Inside the right-hand track of a small mower, one beam carries three wheels. Datum: x forward from the middle axle, z up from the ground, y from the track's centre, outboard negative.

1. M20 axles run across at (-311, 84) and (0, 84). A third, at z 108, slides between x 268 and 329 to tension the track.
2. The two fixed wheels are 120 mm across and 100 mm wide. The sliding one is a disc 154 mm across; the track's guide horns, 48 mm wide over both rows, pass round it.
3. The frame's foot is welded on top at z 160, along the inboard edge. The rearmost gusset stands at x -160 and the foremost ends at x 196.
4. Tension nuts at x 146 to 163, z 108, need a spanner from outboard.
5. Any axle may carry 840 N. Mud gets everywhere.
6. Make 400 a year.

The wheels need support on both sides, and mud needs a way out. A channel open below gives both, and lets the wheels be fitted from underneath. It is 3 mm S355, laser-cut and folded, 120 mm wide outside. The 114 mm inside leaves 7 mm beside each wheel.

Axle holes are 20.5 mm, with 10.7 mm of metal below them. The front slot has 73 mm between its end centres, a little more than the travel asked.

The tensioned disc stands higher than the beam's top, so the top is slotted 64 mm wide from x 200 forward. That clears the horns by 8 mm a side. A 40 mm window through the outboard wall and top admits the spanner.

The rear overhang sees 840 N x 151 mm = 127 N m. The two 97 mm walls alone take that at about 14 MPa.

The model, in build123d:

```python
"""Right beam."""

import math
from functools import cache
from build123d import *

BELT_T = 12
TREAD_H = 12
GUIDE_OUT = 24
WHEEL_R, IDLER_R = 60, 84
REAR_WHEEL = (-311, TREAD_H + BELT_T + WHEEL_R)
ROLLER = (0, REAR_WHEEL[1])
IDLER = (311, TREAD_H + BELT_T + IDLER_R)
SPACER_BORE = 20.5
BEAM_T, BEAM_W, BEAM_TOP, BEAM_LOW = 3, 120, 160, 63
BEAM_REAR, BEAM_FRONT, BEAM_NOSE, WINDOW = -285, 329, 367, (146, 186)
SLOT = (264, 337)
GUSSET_X = (-160, 20, 193)


def polar(start, length, angle):
    """The point at that length and angle from start."""
    return (start[0] + length * math.cos(math.radians(angle)), start[1] + length * math.sin(math.radians(angle)))


def heading(a, b):
    return math.degrees(math.atan2(b[1] - a[1], b[0] - a[0]))


def corner_edges(points, closed=True):
    """Lines and arcs through points (x, y), or (x, y, radius) at a rounded corner."""
    spots, runs = [Vector(*p[:2]) for p in points], []
    for k, p in enumerate(points):
        here = spots[k]
        if len(p) < 3 or not p[2]:
            runs.append((here, None, here))
            continue
        u, v = (spots[k - 1] - here).normalized(), (spots[(k + 1) % len(spots)] - here).normalized()
        half = math.radians(u.get_angle(v)) / 2
        back = p[2] / math.tan(half)
        runs.append((here + u * back, here + (u + v).normalized() * (p[2] / math.sin(half) - p[2]), here + v * back))
    edges = []
    for k, (start, middle, end) in enumerate(runs):
        if middle is not None:
            edges.append(Edge.make_three_point_arc(start, middle, end))
        onward = runs[(k + 1) % len(runs)][0]
        if (closed or k < len(runs) - 1) and (onward - end).length > 1e-6:
            edges.append(Edge.make_line(end, onward))
    return edges


def upward(edges):
    face = Face(Wire(edges))
    return face if face.normal_at().Z > 0 else -face


def outline(*points):
    """A flat outline with sharp or rounded corners."""
    return upward(corner_edges(points))


def tangents(circles):
    """For each circle (x, y, r) of an anticlockwise loop, the angle at which the loop leaves it."""
    pairs = zip(circles, [*circles[1:], circles[0]])
    return [heading(a, b) - math.degrees(math.acos((a[2] - b[2]) / math.dist(a[:2], b[:2]))) for a, b in pairs]


def loop_edges(circles):
    edges, leaves = [], tangents(circles)
    for k, circle in enumerate(circles):
        onward, wrap = circles[(k + 1) % len(circles)], (leaves[k] - leaves[k - 1]) % 360
        edges.append(Edge.make_three_point_arc(*(polar(circle, circle[2], leaves[k - 1] + wrap * f) for f in (0, 0.5, 1))))
        edges.append(Edge.make_line(polar(circle, circle[2], leaves[k]), polar(onward, onward[2], leaves[k])))
    return edges


def wrapped(*circles):
    """The outline that a band takes round circles (x, y, r), anticlockwise."""
    return upward(loop_edges(circles))


def folded(t, *points, r=None):
    """The section of a folded sheet: points run along one face, the metal lies on their left, the inside radius is t."""
    r, ways = r or t, [heading(a, b) for a, b in zip(points, points[1:])]
    near, far = [points[0]], [polar(points[0], t, ways[0] + 90)]
    for p, a, b in zip(points[1:], ways, ways[1:]):
        turn = (b - a + 180) % 360 - 180
        near.append((*p, r + t if turn > 0 else r))
        far.append((*polar(p, t / math.cos(math.radians(turn / 2)), a + turn / 2 + 90), r if turn > 0 else r + t))
    return outline(*near, points[-1], polar(points[-1], t, ways[-1] + 90), *far[::-1])


def slot(a, b, width):
    return wrapped((*a, width / 2), (*b, width / 2))


def side_view(y=0):
    """Sketch plane for x and z; it extrudes toward -y."""
    return Plane.XZ.offset(-y)


@cache
def make_right_beam():
    """Channel, open below, that carries the three lower wheels; y = 0 is the track's centre."""
    half, shoulder = BEAM_W / 2, BEAM_TOP - 2 * BEAM_T - 1
    nose_r, tail_r = (shoulder - BEAM_LOW) / 2, REAR_WHEEL[1] - BEAM_LOW
    with BuildPart() as beam:
        with BuildSketch(Plane.YZ.offset(-350)):
            add(folded(BEAM_T, (half, BEAM_LOW), (half, BEAM_TOP), (-half, BEAM_TOP), (-half, BEAM_LOW)))
        extrude(amount=BEAM_NOSE + 350)
        with BuildSketch(side_view()):
            add(wrapped((*REAR_WHEEL, tail_r), (BEAM_NOSE - nose_r, BEAM_LOW + nose_r, nose_r), (BEAM_REAR + 2, shoulder - 4, 4)))
            add(outline((BEAM_REAR, shoulder - 8), (BEAM_FRONT, shoulder - 8), (BEAM_FRONT, BEAM_TOP), (BEAM_REAR, BEAM_TOP)))
            with Locations(REAR_WHEEL, ROLLER):
                Circle(SPACER_BORE / 2, mode=Mode.SUBTRACT)
            add(slot((SLOT[0], IDLER[1]), (SLOT[1], IDLER[1]), SPACER_BORE), mode=Mode.SUBTRACT)
        extrude(amount=half, both=True, mode=Mode.INTERSECT)
        with BuildSketch(side_view(-half)):  # window to the tension nuts
            add(outline((WINDOW[0], BEAM_TOP), (WINDOW[0], IDLER[1], 7), (WINDOW[1], IDLER[1], 7), (WINDOW[1], BEAM_TOP)))
        extrude(amount=-10, mode=Mode.SUBTRACT)
        with BuildSketch(Plane.XY.offset(BEAM_TOP)):
            add(outline((WINDOW[0], -half + 8), (WINDOW[1], -half + 8), (WINDOW[1], 28, 7), (WINDOW[0], 28, 7)))
            notch, start = GUIDE_OUT + 8, GUSSET_X[2] + 7
            add(outline((BEAM_FRONT, -notch), (BEAM_FRONT, notch), (start, notch, 8), (start, -notch, 8)))
            add(outline((BEAM_REAR, -36), (BEAM_REAR + 24, -36, 20), (BEAM_REAR + 24, 36, 20), (BEAM_REAR, 36)))
        extrude(amount=-BEAM_T, mode=Mode.SUBTRACT)
    return beam.part


result = make_right_beam()
```
